- Drives the lead screw of an electronic pipette from its motor, at 6:1.
- Distances run from the motor's mounting face, along its shaft.
- Motor shaft: 1.5 mm across, with a knurl of 1.64 mm between 5 and 10 mm. Stall torque 12 N mm; 5,000 rpm; runs both ways.
- Mating wheel: acetal, 54 teeth, module 0.4, 20°, profile shift −0.35, teeth thinned by 0.1 mm. It lies between 6 and 9 mm, with its axis 12.6 mm from the motor's.
- Assembly: the motor is fitted with the pinion already on, through a 6.1 mm hole.
- Position is read on the screw, so backlash does not falsify the volume.
- Dry, closed housing, 4 to 40 °C.
- Quantity: 3,000 a year.

A ratio of 6:1 against 54 teeth calls for nine teeth. So few would be deeply undercut, so the profile is shifted outward by 0.35 of the module, matching the wheel's −0.35; the centre distance stays at 12.6 mm.

The shift makes the tips narrow. They are cut back to 4.6 mm diameter to leave a land, and the pinion still passes the 6.1 mm hole.

The blank is turned and drilled from brass bar, then hobbed on its bore, which keeps the teeth concentric with the shaft. Brass cuts cleanly at this size and runs well against acetal.

The bore is 1.5 mm, so the 1.64 mm knurl bites into it and carries the 12 N mm without a key. Between bore and tooth root 0.69 mm of metal remains.

At 4 mm long, the pinion overlaps the 3 mm wheel by 0.5 mm at each end, which allows for the depth of pressing. Its teeth are thinned by 0.04 mm.

The part in build123d (millimetres):

```python
"""Pinion. z = 0 is its end away from the motor, 9.5 mm from the mounting face; z runs toward the motor."""

import math
from build123d import *

MODULE = 0.4
PINION_TEETH = 9
SHIFT = 0.35
PINION_BACKLASH = 0.04
PINION_D = 4.6
MOTOR_SHAFT = 1.5
PINION_L = 4
ON_BASE = (Align.CENTER, Align.CENTER, Align.MIN)


def gear_face(teeth, shift, backlash, outside=None):
    """An involute spur gear, 20 degrees, with a tooth on +x."""
    pitch, angle = MODULE * teeth / 2, math.radians(20)
    base, tip, root = pitch * math.cos(angle), outside / 2 if outside else pitch + MODULE * (1 + shift), pitch - MODULE * (1.25 - shift)
    thick = MODULE * (math.pi / 2 + 2 * shift * math.tan(angle)) - backlash

    def flank(r):
        roll = math.acos(min(base / r, 1))
        return thick / (2 * pitch) + math.tan(angle) - angle - math.tan(roll) + roll

    def spot(r, a):
        return Vector(r * math.cos(a), r * math.sin(a))

    edges, step = [], 2 * math.pi / teeth
    for a in (k * step for k in range(teeth)):
        rise, fall = ([spot(r, a + way * flank(r)) for r in (root, (root + tip) / 2, tip)] for way in (-1, 1))
        edges += [Edge.make_three_point_arc(*rise), Edge.make_line(rise[2], fall[2]), Edge.make_three_point_arc(*fall[::-1]), Edge.make_line(fall[0], spot(root, a + step - flank(root)))]
    return Face(Wire(edges))


with BuildPart() as pinion:
    extrude(gear_face(PINION_TEETH, SHIFT, PINION_BACKLASH, PINION_D), PINION_L)
    Cylinder(MOTOR_SHAFT / 2, PINION_L, align=ON_BASE, mode=Mode.SUBTRACT)

result = pinion.part
```
